A hardened, ground steel pin of 39.95 mm diameter slides 60 mm out of a steel guide to draw a vehicle into line. It needs a bearing in the guide.

The seat is bored 48.00 mm in a guide of 62 mm outside diameter, and is 60 mm deep from the guide's front face, ending at a shoulder with a 42 mm bore. Nothing else supports the pin. In place, the running clearance should be 0.05 mm.

The pin moves at 30 mm/s, about sixty times an hour out and back. While it draws the vehicle, up to 3.2 kN acts across it, 22 mm in front of the guide's face. The place is indoors, close to the floor, and greased only at service. We use 60 a year.

The pin is hard, so the bearing should be the part that wears and can be pressed out. Phosphor bronze runs against hardened steel with little grease. I turn it from bronze tube, which leaves little to bore away.

It fills the seat's full 60 mm, since it alone has to take the tilting moment: 3.2 kN × 52 mm from its middle is 166 N m. Direct load and tilt together give about 8 MPa at the edge, which is low for bronze.

The outside is 48.08 mm, an interference of 0.08 mm in the seat. With 7 mm of steel round it, that presses on the bronze with about 24 MPa and closes the bore by 0.06 mm. As drawn, at 40.07 mm, the bore would end at 40.01 and leave 0.06 mm of clearance, 0.01 mm too much. It must be turned to 40.06 mm instead: then it ends at 40.00, which gives the 0.05 mm clearance without reaming. All four edges have 0.5 mm chamfers, to start the press fit and to let the pin in.

The part in CadQuery (millimetres):

```python
"""Pin bush."""

import cadquery as cq

PIN_D = 40
PIN_BUSH_D = 48
PIN_BUSH_L = 60
BUSH_PRESS, BUSH_CLOSES = 0.08, 0.07  # a bronze bush's interference, and how far over size its bore is drawn because it closes in the seat


def make_pin_bush(c=0.5):
    """A ring with all four edges broken."""
    return (
        cq.Workplane("XY")
        .circle((PIN_BUSH_D + BUSH_PRESS) / 2)
        .circle((PIN_D + BUSH_CLOSES) / 2)
        .extrude(PIN_BUSH_L)
        .edges("%CIRCLE")
        .chamfer(c)
    )


result = make_pin_bush()
```
